Behind an analyzer's face, a motor-driven slide works a dosing syringe in front. This frame holds the slide's guides and motor. 600 a year.

Datum: front of the 2 mm face y = 0, back positive; z = 0 on the valve above; x = 0 on the syringe.

- Two 6 mm ground shafts at x ±17, y 15, parallel, pressed in at both ends. Clear length 187 mm, from z -48.5 to -235.5.
- The slide's nose, 8 wide and 12 high, passes forward through face and frame. It works from z -112 to -172, and enters at z -98 during assembly.
- NEMA 17 motor below, screw axis at y 41: 22 mm pilot, M3 on a 31 mm square.
- Position switch under the upper end: M3 screws at x ±8.5, y 15.
- Face holes, 3.4 mm, at x ±16, z -80 and -165; screws from the front.
- Screw thrust: 80 N, 150 N peak. Occasional splashes.

Shaft ends, motor and switch all want level surfaces, and the face wants an upright one. One strip bent to a C provides them: 3 mm 5052-H32, 50 mm wide, which bends without cracking and resists splashes.

Bending alone would not line up the shafts. Their four seats are therefore reamed to 5.98 mm after bending, for a press on 6 mm shafts.

The lower arm reaches back to y 64 to hold the motor; the upper one stops at y 23, just past the shafts. A 150 N peak at the screw bends the upright by 150 x 37.5 = 5600 N mm. At the lower fixing screws, slot and holes leave 34 mm of width, a modulus of 51 mm³, so it sees at most 110 MPa against a yield of about 190.

The 10 mm slot gives the nose 1 mm a side. It is 110 mm long, so its top at z -87 lets the nose in at the assembly height. Fixing and switch holes are tapped M3 in the sheet, since nuts would be out of reach.

The model, in FreeCAD:

```python
"""Syringe yoke."""

import FreeCAD as App
import Part
from FreeCAD import Vector

FORE = Vector(0, -1, 0)
UP = Vector(0, 0, 1)
DOWN = Vector(0, 0, -1)
CLEAR = {2.5: 2.9, 3: 3.4, 4: 4.5, 5: 5.5, 6: 6.6}  # ISO 273 clearance holes


def corners(a, b):
    return [(-a, -b), (a, -b), (a, b), (-a, b)]


SHEET = 2
NEMA17 = 31
ROD_D = 6
BUFFER = 33.5
SYRINGE_STROKE = 60
NOSE_Z, SLIDE_HEIGHT, GUIDE_X, GUIDE_Y, LEAD_Y = -112, 60, 17, 15, 41
YOKE = 3
YOKE_TOP = NOSE_Z + SLIDE_HEIGHT / 2 + BUFFER
GUIDE_LENGTH = 2 * BUFFER + SLIDE_HEIGHT + SYRINGE_STROKE
YOKE_BOTTOM = YOKE_TOP - GUIDE_LENGTH
SWITCH_HOLES = [Vector(x, GUIDE_Y, YOKE_TOP - 2.5) for x in (-8.5, 8.5)]
YOKE_SCREWS = [Vector(x, 0, z) for x in (-16, 16) for z in (-80, -165)]


def drill(points, way, d, depth):
    """Holes along the shanks of screws at these points, to depth under their heads, which look along way."""
    return [Part.makeCylinder(d / 2, depth, point, way * -1) for point in points]


def motor_holes(square, at):
    """The four flange screws of a stepper, with their heads at a point on its axis."""
    return [at + Vector(x, y, 0) for x, y in corners(square / 2, square / 2)]


LEAD_MOTOR_SCREWS = motor_holes(NEMA17, Vector(0, LEAD_Y, YOKE_BOTTOM))

# Sheet, bent at its corners to an inside radius of one thickness
web, top, low = SHEET, YOKE_TOP + YOKE, YOKE_BOTTOM - YOKE
profile = [
    Vector(-25, y, z)
    for y, z in [
        (GUIDE_Y + 8, top),
        (web, top),
        (web, low),
        (LEAD_Y + 23, low),
        (LEAD_Y + 23, YOKE_BOTTOM),
        (web + YOKE, YOKE_BOTTOM),
        (web + YOKE, YOKE_TOP),
        (GUIDE_Y + 8, YOKE_TOP),
    ]
]
yoke = Part.Face(Part.makePolygon(profile + profile[:1])).extrude(Vector(50, 0, 0))
for y, radius in ((web, 2 * YOKE), (web + YOKE, YOKE)):
    bends = [
        e for e in yoke.Edges
        if abs(e.CenterOfMass.x) < 1e-4 and abs(e.CenterOfMass.y - y) < 1e-4
    ]
    yoke = yoke.makeFillet(radius, bends)

# Slot along the web
r = 5
middle = NOSE_Z - SYRINGE_STROKE / 2
z1 = middle - (SYRINGE_STROKE + 50) / 2 + r
z2 = middle + (SYRINGE_STROKE + 50) / 2 - r
slot = Part.Wire([
    Part.LineSegment(Vector(r, 0, z1), Vector(r, 0, z2)).toShape(),
    Part.Arc(Vector(r, 0, z2), Vector(0, 0, z2 + r), Vector(-r, 0, z2)).toShape(),
    Part.LineSegment(Vector(-r, 0, z2), Vector(-r, 0, z1)).toShape(),
    Part.Arc(Vector(-r, 0, z1), Vector(0, 0, z1 - r), Vector(r, 0, z1)).toShape(),
])
cuts = [Part.Face(slot).extrude(Vector(0, SHEET + YOKE, 0))]

cuts += drill(YOKE_SCREWS, FORE, 3, 6)
cuts += drill(SWITCH_HOLES, DOWN, 3, 6)
guides = [Vector(x, GUIDE_Y, z) for x in (-GUIDE_X, GUIDE_X) for z in (YOKE_BOTTOM, YOKE_TOP + YOKE)]
cuts += drill(guides, UP, ROD_D - 0.02, YOKE)
cuts += drill(LEAD_MOTOR_SCREWS, UP, CLEAR[3], YOKE)
cuts += drill([Vector(0, LEAD_Y, YOKE_BOTTOM)], UP, 22.4, YOKE)

for tool in cuts:
    yoke = yoke.cut(tool)

result = yoke.removeSplitter()
Part.show(result)
```
